A cable box on a robot's foot has a U-shaped steel shell for its back and sides. This part closes the top and bottom and presses the seal against the foot. The datum is the centre of its sealing face.
- Shell: 186.8 mm wide inside and 196 mm high; its back's inner face is 54.7 mm behind the datum; inside bends have 2.5 mm radii.
- Seal: a foam ring 11 mm wide, squeezed from 4 to 2.8 mm against a milled face 186 mm wide.
- The foot's cable window, 110 × 150 mm, is centred on the datum and must stay clear.
- Coolant splash outside; condensation inside must drain at the bottom.
- Needed: 300 a year.

The seal needs one flat, unbroken face, so the face, top and bottom are one bent channel of 2.5 mm DC01, the same steel as the shell it is welded to. It is 186.6 mm wide, which leaves 0.1 mm a side: close enough to weld, and loose enough to slide in.

The flanges are 54.7 mm deep and meet the shell's back. Their rear corners are rounded 2.5 mm, because square ones would foul the shell's inside bends.

The window is 162 mm square. That clears the 110 × 150 mm cable opening and gives hands room to dress the leads. An 11 mm foam ring round it measures 184 mm, which still lies on the 186 mm milled face. A 4 mm hole in the middle of the bottom flange lets condensation out.

The model, in build123d:

```python
"""Box frame. The box's top, bottom and open front, welded into it all round; the front bears on the gasket."""

from build123d import *

FOAM_GAP = 2.8
BOSS_FACE_X = 180
BOSS_W = 186
BOSS_TOP = 218
BOX_X, BOX_BOTTOM, BOX_T, BOX_BEND = 240, 22, 2.5, 2.5
BOX_PLAY = 0.8
SEAM_PLAY = 0.1
FRAME_WINDOW = (162, 162)
BOX_WEEP_D = 4
HATCH_CORNER = 4
DOWN = (Align.CENTER, Align.CENTER, Align.MAX)


def near(x=0, y=0, z=0):
    """A plane that looks toward -y; its own x and y are x and z."""
    return Plane((x, y, z), x_dir=(1, 0, 0), z_dir=(0, -1, 0))


def rear(x=0, y=0, z=0):
    """A plane that looks toward +x; its own x and y are y and z."""
    return Plane((x, y, z), x_dir=(0, 1, 0), z_dir=(1, 0, 0))


def spots(plane, points):
    return Locations(*[plane.location * Pos(*point) for point in points])


def drilled(plane, points, diameter, depth):
    with spots(plane, points):
        Cylinder(diameter / 2, depth, align=DOWN, mode=Mode.SUBTRACT)


def outline(points, rounds=()):
    """A flat polygon; rounds are (corner, radius)."""
    with BuildSketch(mode=Mode.PRIVATE) as shape:
        with BuildLine():
            Polyline(*points, close=True)
        make_face()
        for corner, radius in rounds:
            fillet(shape.vertices().sort_by_distance((*points[corner], 0))[0], radius)
    return shape.sketch


BOX_W = BOSS_W + BOX_PLAY + 2 * BOX_T
BOX_H = BOSS_TOP - BOX_BOTTOM
BOX_ROUND = BOX_BEND + BOX_T
FRAME_W, FRAME_DEPTH = BOX_W - 2 * BOX_T - 2 * SEAM_PLAY, BOX_X - BOX_T - BOSS_FACE_X - FOAM_GAP


def channel(width, depth):
    """The section of a sheet with two bends; its outer back is y = 0 and its flanges point to -y."""
    half = [(width / 2, 0), (width / 2, -depth), (width / 2 - BOX_T, -depth), (width / 2 - BOX_T, -BOX_T)]
    return outline(half + [(-x, y) for x, y in half[::-1]], [(0, BOX_ROUND), (7, BOX_ROUND), (3, BOX_BEND), (4, BOX_BEND)])


with BuildPart() as part:
    extrude(rear().location * channel(BOX_H, FRAME_DEPTH), FRAME_W / 2, both=True)
    fillet(part.edges().filter_by(Axis.Y).group_by(Axis.Z)[0], BOX_BEND)
    with BuildSketch():
        RectangleRounded(*FRAME_WINDOW, HATCH_CORNER)
    extrude(amount=-BOX_T, mode=Mode.SUBTRACT)
    drilled(near(0, -BOX_H / 2, -FRAME_DEPTH / 2), [(0, 0)], BOX_WEEP_D, BOX_T)

result = part.part
```
